A small light board shines through a lens in a delivery robot's nose, and something has to hold it upright behind that lens. The board measures 64 × 16 mm, with two 3.2 mm holes 54 mm apart on its long centre line. It faces forward.

Take as datum the point on the sensor deck straight below the middle of the board's back face. The board's centre is 15 mm up. The deck has two M3 threads 13 mm behind the datum, 14 mm to each side. A cable plug sticks out of the back of the board in the middle and must stay free. The load is only the board's own weight and the shaking of a robot that crosses door sills. It's dry in there. Two are fitted to each robot, so 4,000 a year.

An angle does this: a foot on the deck and a wall behind the board. It is cut by laser from 2 mm DC01 steel, bent once and zinc plated.

The foot is 20 mm deep, enough for the two deck screws. Their holes are 3.6 mm, which gives a little play for lining the lamp up with its lens. The wall is 66 mm wide and 22 mm high.

A notch 44 mm wide, open at the top, frees the plug. It starts 7 mm above the deck, clear of the bend, and leaves an arm 11 mm wide at each end. Each arm carries a pressed-in M3 nut, 15 mm up and 27 mm from the middle. Two millimetres of sheet is too thin for a dependable M3 thread, and with fixed nuts the board's screws go in from the front alone.

The nuts set the notch's width. Their makers ask for at least 4.8 mm from hole centre to edge, and 44 mm leaves 5 mm. A notch of 45 mm would leave only 4.5 mm, so the arm could bulge there and grip the nut less firmly.

The part in build123d (millimetres):

```python
"""Lamp bracket. The origin is the datum on the deck, and the front is -y.
Many of the sizes and holes listed here, with their comments, belong to other parts of the robot."""

import math
from build123d import *

X, Y, Z = Vector(1, 0, 0), Vector(0, 1, 0), Vector(0, 0, 1)
SIDES = (1, -1)
WALL = 3  # moulded covers
CLEAR = {2: 2.4, 3: 3.4, 4: 4.5, 5: 5.5, 6: 6.6, 8: 9}  # clearance holes
PITCH = {2: 0.4, 3: 0.5, 4: 0.7, 5: 0.8, 6: 1, 8: 1.25}
CLINCH = {3: (4.2, 6.3, 1.5), 4: (5.4, 7.9, 2), 5: (6.4, 8.7, 2), 6: (8.7, 11, 4)}  # self-clinching nuts: hole, body, height
SLIT_LOW = 169
SLIT_HIGH = 193
DECK_SCREWS = [(s * 160, y) for s in SIDES for y in (-150, -95, 30, 145)]
LIGHT_X = 152
LIGHT_Z = 213
SIDE_SCREW, UPPER_SCREW = (-182, 86), (-165, 272)
TRAY_LEVELS = [336 + 176 * k for k in range(4)]
TRAY_SEAT = 14
TRAY_SCREWS = [(s * 180, y) for s in SIDES for y in (-200, 200)]
UPRIGHT_X = 236
UPRIGHT_T = 20
UPRIGHT_WALL = 4
UPRIGHT_LEAN, UPRIGHT_Y, UPRIGHT_FOOT, UPRIGHT_TOP = 8, -81, 112, 1088
SHIM_T = 1
FRAME_X = UPRIGHT_X - SHIM_T
FOOT_PAD, FOOT_PAD_OUT, FOOT_SCREWS = (16, 64, 6), 1.5, (-20, 21)  # an upright stands on its pad, and the heads of the pad's screws locate its bore
BEAM_H = 16
BEAM_PORTS = 32
CARRIER_T = 2
BEAM_LEVELS = [z - TRAY_SEAT - CARRIER_T - BEAM_H / 2 for z in TRAY_LEVELS] + [UPRIGHT_TOP - BEAM_H / 2]
LINER_LEVELS = (400, 760, 960)
HEAD_BACK = 142
WEB_Y = -17  # front of the head bracket
CEILING_Y = 44
PANEL_Y, FRONT_PANEL_Y = 234, -226  # the faces of the rear and the front brackets
PANEL_X, FRONT_PANEL_X = 100, 112  # the front brackets' screws pass beside the bumper bracket
PANEL_FIXINGS, FRONT_FIXINGS = ([(s * x, z) for s in SIDES for z in (124, 148)] for x in (PANEL_X, FRONT_PANEL_X))
DOCK_SCREW_X = 22
BAR_Y, BAR_T, BUMPER_TRAVEL = -238, 6, 8  # it trips after 2; the rubber buffers give 3 more after this travel
FLOOR_UNDER, FLOOR_T = 96, 6
FLOOR = FLOOR_UNDER + FLOOR_T
UPPER_UNDER, FRAME_T, THIN_T = 258, 4, 2
UPPER = UPPER_UNDER + FRAME_T
RAIL_SCREW_X, RAIL_SCREWS = 248, (-140, -28, 28, 140)
UPRIGHT_BOLTS, UPRIGHT_BOLT_Y = (138, 237), 14  # heights; to each side of the upright's middle
LONG_STANDOFF = 60
SCAN_STANDOFFS = [(s * x, y) for s in SIDES for x, y in ((184, -222), (76, -134))]
SENSOR_STANDOFFS = [(s * x, y) for s in SIDES for x, y in ((208, -166), (112, -136))]
SENSOR_TOP = UPPER_UNDER - LONG_STANDOFF
BRACKET_SCREW_IN, BRACKET_SCREW_X = 19, 8
TAB_SCREW_X, TAB_SCREW_Y = 220, 6
BAND_Z = (SLIT_LOW + SLIT_HIGH) / 2
BAND_FIXINGS = [(s * PANEL_X, BAND_Z) for s in SIDES]
BEAM_ROWS, HEAD_SCREW_X = 36, 166  # carriers and head are screwed to their beams in two rows
CARRIER_SCREWS = [(x, k * BEAM_ROWS / 2) for x in (-156, 0, 156) for k in SIDES]
TRACK = 394
ARCH_SCREW_X, ARCH_SCREW_Y = 17, 105
ARM_X, ARM_T = 146, 22
PIVOT = (-110, 38)
PIN_D = 12
EYE_BOLT_D = 8
LUG_Z = 76
CAP_SCREW_Y = 17
CAP_T = 10
FORK_T = 3
FORK_RISE = 26
FORK_SCREW_Y = 10
PIVOT_GAP, DAMPER_GAP = ARM_T + 2.6, 23.8
HANGER_Y = -103
HANGER_CHEEK = 6
HANGER_SCREWS = 24
CASTORS = [(s * 168, k * 187) for s in SIDES for k in SIDES]
CASTOR_HOLES = (70, 46)
BUFFER_X = 66
BUFFER_H = 15
GUIDE_X = 88
GUIDE_Z = 46
GUIDE_T = 32
GUIDE_SCREW_X = 30
BUMPER_SPRING_L = BUMPER_TRAVEL + BUFFER_H
ANGLE_Y = BAR_Y + BUMPER_SPRING_L
ANGLE_T = 5
ANGLE_SCREWS = [(x, -184) for x in (-80, 0, 80)]  # low heads, which the hooks pass as the bar goes in
TRIP_X = 52
TRIP_Y = -176
TRIP_HOLES = 9.5
TRIP_SLOTS = 12
TRIP_SLOT_Y = 22
BATTERY = (160, 150, 92)
BATTERY_Y = 5
COMPUTER_Y = 27
BOX_TOP = FLOOR + BATTERY[2] + 4 + THIN_T  # the pad is squeezed to 4
BOX_SCREWS = [(s * 60, BATTERY_Y + k * (BATTERY[1] / 2 + 14)) for s in SIDES for k in SIDES]
COMPUTER_SCREWS = [(s * 68, COMPUTER_Y + k * 35) for s in SIDES for k in SIDES]
LIDAR_Y = -198
LIDAR_HOLES = 48
CAMERA_HOLES = 45
CAMERA_FOOT_SCREWS = [(s * 80, -238) for s in SIDES] + [(s * 20, -192) for s in SIDES]  # of the nose cameras' bracket, of the floor camera's
FLOOR_CAMERA_AT, FLOOR_CAMERA_DIP = (-221, 205), 35  # it looks out through the slit, and sees the floor from 0.1 to 1.5 m ahead of the bumper
LAMP_Y, LAMP_FOOT_Y, LAMP_FOOT_X = -237, -224, 14
BOARDS = {"power": (150, 90, 140, 80), "drive": (100, 94, 90, 84), "head": (84, 64, 74, 54), "lamp": (64, 16, 54, 0), "eye": (76, 62, 66, 0)}  # length, width, hole spacings
POWER_AT, DRIVE_AT, HEAD_BOARD_Z = (0, 163), (150, 151), 1146
TIE_L = HEAD_BACK - WALL - WEB_Y - THIN_T
SHELF_Z = 1218


def tan(degrees):
    return math.tan(math.radians(degrees))


def across(x):
    """The plane at x, drawn in y and z."""
    return Plane.YZ.offset(x)


def facing(y):
    """The plane at y, drawn in x and z."""
    return Plane.XZ.offset(-y)


def oblong(w, h, r, u=0, v=0):
    return [(u + a * w / 2, v + b * h / 2, r) for a, b in ((-1, -1), (1, -1), (1, 1), (-1, 1))]


def wedges(corners):
    """For each corner: its point, the ways to its neighbours, half its angle, its radius."""
    points = [Vector(u, v) for u, v, _ in corners]
    for k, p in enumerate(points):
        a, b = (points[k - 1] - p).normalized(), (points[(k + 1) % len(points)] - p).normalized()
        yield p, a, b, math.acos(a.dot(b)) / 2, corners[k][2]


def outline(corners, plane=Plane.XY):
    """A closed wire of lines and arcs through corners (u, v, radius)."""
    turns = [(p + a * r / math.tan(h), p + (a + b).normalized() * (r / math.sin(h) - r), p + b * r / math.tan(h), r) for p, a, b, h, r in wedges(corners)]
    edges = []
    for (start, middle, end, r), following in zip(turns, turns[1:] + turns[:1]):
        edges += [Edge.make_three_point_arc(start, middle, end)] if r else []
        edges.append(Edge.make_line(end, following[0]))
    return plane.from_local_coords(Wire(edges))


def prism(corners, plane, length):
    return Solid.extrude(Face(outline(corners, plane)), plane.z_dir * length)


def rod(at, way, d, length, draft=0):
    """A round boss, pin or hole from a point; with draft it narrows on its way."""
    plane = Plane(Vector(at), z_dir=Vector(way))
    return Solid.make_cone(d / 2, d / 2 - length * tan(draft), length, plane) if draft else Solid.make_cylinder(d / 2, length, plane)


def upright_y(z):
    """The middle of an upright at a height."""
    return UPRIGHT_Y + (z - UPRIGHT_FOOT) * tan(UPRIGHT_LEAN)


def floor_camera_plane():
    """The back of the camera that watches the floor."""
    return Plane((0, *FLOOR_CAMERA_AT), X, (-Y).rotate(Axis.X, FLOOR_CAMERA_DIP))


def head_screws():
    return pattern(2 * HEAD_SCREW_X, BEAM_ROWS, 0, upright_y(BEAM_LEVELS[4]))


def pattern(dx, dy, x=0, y=0):
    return list(dict.fromkeys((x + s * dx / 2, y + k * dy / 2) for s in SIDES for k in SIDES))


def tapped(at, way, size, thread, blind=False):
    """A tapped hole: right through a wall as thick as the thread is long, or blind."""
    return {"at": Vector(at), "way": way, "d": round(size - PITCH[size], 2), "tap": size, "thread": thread, "depth": thread + 3 * PITCH[size] * blind, "blind": blind}


def plain(at, way, d, depth, reamed=False):
    return {"at": Vector(at), "way": way, "d": d, "depth": depth, "reamed": reamed, "blind": False}


def clinched(at, way, size, sheet):
    """The hole of a self-clinching nut, from the screw's side of the sheet."""
    return plain(at, way, CLINCH[size][0], sheet)


def cutters(piece):
    return [rod(h["at"], h["way"], d, depth) for h in DRILLED[piece] for d, depth in ((h["d"], h["depth"]), (h.get("tap"), h.get("thread"))) if d]


def fork_holes(gap, d, fixing):
    return [plain((0, k * FORK_SCREW_Y, 0), Z, fixing, FORK_T) for k in SIDES] + [plain((gap / 2 + FORK_T, 0, FORK_RISE), -X, d, gap + 2 * FORK_T, reamed=True)]


def upright_frame(side):
    return Plane((side * (UPRIGHT_X + UPRIGHT_T / 2), UPRIGHT_Y, UPRIGHT_FOOT), X, Z.rotate(Axis.X, -UPRIGHT_LEAN))


def upright_holes(side):
    inner = lambda y, z: upright_frame(side).to_local_coords(Vector(side * UPRIGHT_X, y, z))
    outer = lambda y, z: inner(y, z) + X * side * UPRIGHT_T
    bolts = [(upright_y(z) + k * BEAM_PORTS / 2, z, 5, 10) for z in BEAM_LEVELS for k in SIDES] + [(upright_y(z) + k * UPRIGHT_BOLT_Y, z, 6, 12) for z in UPRIGHT_BOLTS for k in SIDES]
    return ([plain(inner(y, z), X * side, {5: 5.3, 6: CLEAR[6]}[size], UPRIGHT_WALL) for y, z, size, _ in bolts]
            + [plain(outer(y, z), -X * side, access, UPRIGHT_WALL) for y, z, _, access in bolts]
            + [tapped(inner(upright_y(z), z), X * side, 4, UPRIGHT_WALL) for z in LINER_LEVELS]
            + [tapped(outer(upright_y(BAND_Z) + k * UPRIGHT_BOLT_Y, BAND_Z), -X * side, 4, UPRIGHT_WALL) for k in SIDES])


PAD_SCREWS = [(s * (UPRIGHT_X + UPRIGHT_T / 2), UPRIGHT_Y + y) for s in SIDES for y in FOOT_SCREWS]
PIVOT_SCREWS = [p for s in SIDES for p in pattern(HANGER_SCREWS, HANGER_SCREWS, s * ARM_X, HANGER_Y)]
CASTOR_SCREWS = [p for at in CASTORS for p in pattern(*CASTOR_HOLES, *at)]
BOARD_STANDOFFS = pattern(*BOARDS["power"][2:], *POWER_AT) + [p for s in SIDES for p in pattern(*BOARDS["drive"][2:], s * DRIVE_AT[0], DRIVE_AT[1])]
LIDAR_STANDOFFS = pattern(LIDAR_HOLES, LIDAR_HOLES, 0, LIDAR_Y)
TRIP_PLATE_SCREWS = [p for s in SIDES for p in pattern(TRIP_SLOTS, 0, s * TRIP_X, TRIP_Y + TRIP_SLOT_Y)]
ARCH_SCREWS = pattern(TRACK + 2 * ARCH_SCREW_X, 2 * ARCH_SCREW_Y)
HEAD_SCREWS = head_screws()
BRACKET_SCREWS = [p for s in SIDES for x, y in ((PANEL_X, PANEL_Y - BRACKET_SCREW_IN), (FRONT_PANEL_X, FRONT_PANEL_Y + BRACKET_SCREW_IN)) for p in pattern(2 * BRACKET_SCREW_X, 0, s * x, y)]
TAB_SCREWS, UPPER_TAB_SCREWS = (pattern(2 * TAB_SCREW_X, 2 * TAB_SCREW_Y, 0, y) for y, _ in (SIDE_SCREW, UPPER_SCREW))
LAMP_FOOT_SCREWS = [p for s in SIDES for p in pattern(2 * LAMP_FOOT_X, 0, s * LIGHT_X, LAMP_FOOT_Y)]
HEAD_STANDOFFS = pattern(*BOARDS["head"][2:], 0, HEAD_BOARD_Z)
CEILING_SCREWS = pattern(30, 0, 0, CEILING_Y)
DRILLED = {
    "Floor plate": [tapped((x, y, FLOOR), -Z, size, FLOOR_T) for size, points in (
        (3, BOARD_STANDOFFS + LIDAR_STANDOFFS), (4, SCAN_STANDOFFS + BOX_SCREWS + TAB_SCREWS + TRIP_PLATE_SCREWS + ARCH_SCREWS), (6, PAD_SCREWS),
        (5, CASTOR_SCREWS + BRACKET_SCREWS + [(s * RAIL_SCREW_X, y) for s in SIDES for y in RAIL_SCREWS])) for x, y in points]
    + [plain((x, y, FLOOR), -Z, 5.3, FLOOR_T) for x, y in PIVOT_SCREWS],
    "Upper plate": [tapped((x, y, UPPER), -Z, 4, FRAME_T) for x, y in DECK_SCREWS + SENSOR_STANDOFFS + UPPER_TAB_SCREWS]
    + [clinched((s * FRAME_X, upright_y(UPRIGHT_BOLTS[1]) + k * UPRIGHT_BOLT_Y, UPRIGHT_BOLTS[1]), -X * s, 6, FRAME_T) for s in SIDES for k in SIDES],
    "Side rail": [plain((RAIL_SCREW_X - FRAME_X, y, 0), Z, 6, FRAME_T) for y in RAIL_SCREWS] + [plain((x - FRAME_X, s * y, 0), Z, 7, FRAME_T) for x, y in PAD_SCREWS[:2] for s in SIDES]
    + [clinched((0, s * upright_y(UPRIGHT_BOLTS[0]) + k * UPRIGHT_BOLT_Y, UPRIGHT_BOLTS[0] - FLOOR), -X, 6, FRAME_T) for s in SIDES for k in SIDES],
    "Switch plate": [tapped((x, y, FRAME_T), -Z, 2, FRAME_T) for x, y in pattern(TRIP_HOLES, 0)],
    "Rear bracket": [tapped((0, 0, z - FLOOR), -Y, 4, FRAME_T) for _, z in PANEL_FIXINGS[:2] + BAND_FIXINGS[:1]],
    "Cover tab": [clinched((0, 0, SIDE_SCREW[1] - FLOOR_UNDER), -X, 4, THIN_T)],
    "Post": [tapped((0, 0, 0), Z, 6, 14, True), tapped((0, 0, UPPER_UNDER - FLOOR), -Z, 6, 14, True)],
    "Tie rod": [tapped((0, 0, 0), Z, 4, 10, True), tapped((0, 0, TIE_L), -Z, 4, 10, True)],
    "Sensor deck": [clinched((x, y, SENSOR_TOP), -Z, 3, THIN_T) for x, y in CAMERA_FOOT_SCREWS + LAMP_FOOT_SCREWS],
    "Floor camera bracket": [plain((s * CAMERA_HOLES / 2, *FLOOR_CAMERA_AT), -floor_camera_plane().z_dir, CLEAR[3], THIN_T) for s in SIDES],
    "Lamp bracket": [clinched((s * BOARDS["lamp"][2] / 2, 0, LIGHT_Z - SENSOR_TOP), Y, 3, THIN_T) for s in SIDES],
    "Battery box": [clinched((x, y, BOX_TOP), -Z, 3, THIN_T) for x, y in COMPUTER_SCREWS],
    "Pivot bracket": [tapped((x, y, 0), -Z, 5, 12, True) for x, y in pattern(HANGER_SCREWS, HANGER_SCREWS)]
    + [plain((PIVOT_GAP / 2 + HANGER_CHEEK, PIVOT[0] - HANGER_Y, PIVOT[1] - FLOOR_UNDER), -X, PIN_D, PIVOT_GAP + 2 * HANGER_CHEEK, reamed=True)],
    "Foot pad": [plain((-FOOT_PAD_OUT, y, FOOT_PAD[2] / 2), -Z, 6.4, FOOT_PAD[2]) for y in FOOT_SCREWS],
    "Tray carrier": [clinched((x, y, 0), -Z, 4, CARRIER_T) for x, y in TRAY_SCREWS],
    "Damper bracket": fork_holes(DAMPER_GAP, EYE_BOLT_D, CLINCH[5][0]),
    "Swing arm": [tapped((0, k * CAP_SCREW_Y, LUG_Z), Z, 6, 13, True) for k in SIDES],
    "Bumper bar": [tapped((s * GUIDE_X, 0, GUIDE_Z), -Y, 6, BAR_T) for s in SIDES],
    "Bumper guide": [tapped((s * GUIDE_SCREW_X, -GUIDE_T / 2, 0), Y, 5, 17, True) for s in SIDES] + [plain((s * BUFFER_X, -GUIDE_T / 2, 0), Y, 7.5, GUIDE_T) for s in SIDES],
    "Bumper bracket": [tapped((x, y, FLOOR_UNDER), -Z, 6, ANGLE_T) for x, y in ANGLE_SCREWS] + [tapped((s * BUFFER_X, ANGLE_Y, GUIDE_Z), Y, 6, ANGLE_T) for s in SIDES],
    "Axle cap": [plain((0, k * CAP_SCREW_Y, 0), -Z, CLEAR[6], CAP_T) for k in SIDES],
    "Left upright": upright_holes(1),
    "Right upright": upright_holes(-1),
    "Cross beam": [tapped((s * UPRIGHT_X, k * BEAM_PORTS / 2, 0), -X * s, 5, 15, True) for s in SIDES for k in SIDES]
    + [tapped((x, y, BEAM_H / 2), -Z, 4, 10, True) for x, y in CARRIER_SCREWS] + [plain((x, y, BEAM_H / 2), -Z, 5, BEAM_H) for x, y in pattern(2 * HEAD_SCREW_X, BEAM_ROWS)],
    "Head bracket": [clinched((x, y, UPRIGHT_TOP), Z, 4, THIN_T) for x, y in HEAD_SCREWS]
    + [clinched((x, WEB_Y, z), Y, 3, THIN_T) for x, z in HEAD_STANDOFFS] + [clinched((x, y, SHELF_Z), -Z, 3, THIN_T) for x, y in CEILING_SCREWS],
    "Dock contact": [tapped((s * DOCK_SCREW_X, 0, 0), Z, 3, 6.6, True) for s in (-1, 0, 1)],
}


def folded(points, t, plane, length, radii=None):
    """Bent sheet: its middle line runs through points on the plane; inside radius one thickness, unless radii gives the middle line's."""
    line = [(*p, r) for p, r in zip(points, [0, *(radii or [1.5 * t] * (len(points) - 2)), 0])]
    sides = []
    for hand in (t / 2, -t / 2):
        side = []
        for k, (p, a, b, half, r) in enumerate(wedges(line)):
            turn = hand * math.copysign(1, b.cross(a).Z)
            q = p + ((a + b).normalized() * turn / math.sin(half) if r else Z.cross(-a if k else b) * hand)
            side.append((q.X, q.Y, r and r - turn))
        sides.append(side)
    return prism(sides[0] + sides[1][::-1], plane, length)


def holes_down(points, z, d, depth):
    return [rod((x, y, z), -Z, d, depth) for x, y in points]


with BuildPart() as bracket:
    add(folded([(THIN_T / 2, 22), (THIN_T / 2, THIN_T / 2), (20, THIN_T / 2)], THIN_T, across(-33), 66))
    add(prism(oblong(44, 30, 2, 0, 22), facing(THIN_T), THIN_T), mode=Mode.SUBTRACT)  # room for the plug; its edges stay 5 from the middles of the nuts
    add(holes_down(pattern(2 * LAMP_FOOT_X, 0, 0, LAMP_FOOT_Y - LAMP_Y), THIN_T, 3.6, THIN_T) + cutters("Lamp bracket"), mode=Mode.SUBTRACT)

result = bracket.part
```
